- Closes the oil room of a robot's waist reducer and carries its motor. The robot hangs, so oil stands on the cover.
- Datum: z = 0 is a machined ledge, 198 across; z points to the motor.
- Below the ledge is a 164 bore. Screw heads in it reach up to z = −8.
- Eight M6 threads on a 180 circle surround the bore.
- The motor's flange must sit at z = 22 for its gear to mesh. It has a 110 spigot, 3 high, four M8 screws on a 130 circle, and a body 126 square. It weighs 13 kg.
- A 40 mm sleeve on the motor's shaft passes through, sealed by a 40 × 62 × 7 lip seal.
- Oil is drained here, through M8 × 1 plugs, with the motor on.
- 300 a year.

Everything is concentric: bore, lip seal and motor spigot. I turn the cover from a slug of 6061 in two chuckings, then drill and tap it in a jig.

The flange is 192 across and 22 thick, as the gear's mesh asks. A 163.9 spigot enters the bore by 7 and stops 1 mm short of the screw heads. That is just enough length for an O-ring groove 2.65 wide. On the motor's side are a 110 recess, 4 deep, and the seal's 62 seat.

The motor's M8 threads are blind, 16 deep. About 8.5 mm of metal stays under their drill points, so oil can't creep out along the screws. The two plug holes lie 69 from the centre, just outside the motor's square body, where a key reaches them.

CAD program (CadQuery, mm):

```python
"""Waist gear cover."""

import cadquery as cq

WIDE_SLIP = 0.1  # comes off a spigot of 120 or more
PORT_THREAD = 10
FINE_PITCH = {8: 1}
PITCH = {8: 1.25}
CLEAR = {6: 6.6}
LIP_SEAL = (40, 62, 7)
PLUG_CIRCLE = 138
TAIL, BORE, COVER_CIRCLE = 192, 164, 180  # the waist's bore is wider than the elbow's, to make room for washers under the screw heads in it
MOTOR_PILOT, MOTOR_CIRCLE = 110, 130
COVER_THICK, COVER_SPIGOT, SEAL_FLOOR = 22, 7, 10.5  # gear covers
GROOVE_WIDE = 2.65
GROOVE_DEEP = 1.6
GROOVE_AT = -3.5
EDGE, SPIGOT_EDGE = 0.5, 0.8


def tap_drill(thread):
    return round(thread - PITCH[thread] + 0.01, 1)


def turn(profile):
    """Revolves a profile of (radius, height) about the Z axis."""
    return cq.Workplane("XZ").polyline(profile).close().revolve(360, (0, 0, 0), (0, 1, 0))


def tapped_hole(thread, deep):
    """A blind thread, which ends in its drill's hole."""
    r, core = thread / 2, tap_drill(thread) / 2
    end = deep + 2 * PITCH[thread]
    return turn([(0, 0), (r, 0), (r, -deep), (core, -deep), (core, -end), (0, -end - 0.6 * core)])


spigot, rim = (BORE - WIDE_SLIP) / 2, TAIL / 2
pilot, seal = MOTOR_PILOT / 2, LIP_SEAL[1] / 2

cover = turn([
    (24, -COVER_SPIGOT),
    (spigot - SPIGOT_EDGE, -COVER_SPIGOT),
    (spigot, -COVER_SPIGOT + SPIGOT_EDGE),
    (spigot, 0),
    (rim - EDGE, 0),
    (rim, EDGE),
    (rim, COVER_THICK - EDGE),
    (rim - EDGE, COVER_THICK),
    (pilot + EDGE, COVER_THICK),
    (pilot, COVER_THICK - EDGE),
    (pilot, 18),
    (seal + EDGE, 18),
    (seal, 18 - EDGE),
    (seal, SEAL_FLOOR),
    (24, SEAL_FLOOR),
])

groove = (
    cq.Workplane("XY", origin=(0, 0, GROOVE_AT - GROOVE_WIDE / 2))
    .circle(TAIL / 2)
    .circle(BORE / 2 - GROOVE_DEEP)
    .extrude(GROOVE_WIDE)
)
cover = cover.cut(groove)

# holes
cover = (
    cover.faces(">Z").workplane(origin=(0, 0, COVER_THICK))
    .polarArray(COVER_CIRCLE / 2, 22.5, 360, 8)
    .hole(CLEAR[6])
)

# motor
thread = tapped_hole(8, COVER_THICK - 6).val()
motor = (
    cq.Workplane("XY", origin=(0, 0, COVER_THICK))
    .polarArray(MOTOR_CIRCLE / 2, 45, 360, 4)
    .eachpoint(lambda loc: thread.moved(loc))
)
cover = cover.cut(motor)

# plugs
cover = (
    cover.faces(">Z").workplane(origin=(0, 0, COVER_THICK))
    .polarArray(PLUG_CIRCLE / 2, 90, 360, 2)
    .cboreHole(8 - FINE_PITCH[8], 8, PORT_THREAD)
)

result = cover
```
